A lifting manipulator's column stands on a flat steel deck, 30 mm thick, that rolls on four wheels. The arm bends the deck beside the column, and this piece stiffens it there.

- It stands on the deck's top face, on the line from the column's axis square to one long edge.
- Along that line, measured from the column's axis: the column's square foot ends at 170 mm, an air tube crosses on the deck at 450 mm, and the deck ends at 513 mm.
- Free height above the deck: 250 mm.
- The arm puts up to 2.0 kN m into the column's foot, in any direction.
- Indoors, in oil mist. 20 a year.

The deck is strong but shallow, so height is what helps. An upright plate of S235, 12 mm thick and 170 mm high, has a second moment of 12 × 170³ / 12 = 4.9 million mm⁴. That is seven times that of a 300 mm wide strip of the 30 mm deck.

It starts 10 mm from the column's foot, which leaves the foot free to be lifted off, and runs 250 mm outward. This stops 20 mm short of the air tube's line. The full height is kept for the first 135 mm, beside the column. From there the top slopes to 15 mm at the outer end, so that the stiffness fades out instead of ending in a step. Both upper corners are rounded.

It is a flat profile without holes, so it is laser-cut, welded to the deck and painted with it.

The model, in build123d:

```python
"""Deck rib: x runs outward from its inner end, 180 mm from the column's axis, and z = 0 is the deck's top face."""

from build123d import *

RIB_T = 12


def outline(plane, points):
    """A closed outline; a third number rounds that corner."""
    with BuildSketch(plane) as sketch:
        Polygon(*[point[:2] for point in points], align=None)
        for point in points:
            if len(point) > 2:
                fillet(sketch.vertices().sort_by_distance((*point[:2], 0))[0], point[2])
    return sketch.sketch


def upright(points, t):
    """A plate in the XZ plane, centred on y = 0."""
    extrude(outline(Plane.XZ, points), t / 2, both=True)


with BuildPart() as rib:
    upright([(0, 0), (250, 0), (250, 15), (135, 170, 15), (0, 170, 15)], RIB_T)

result = rib.part
```
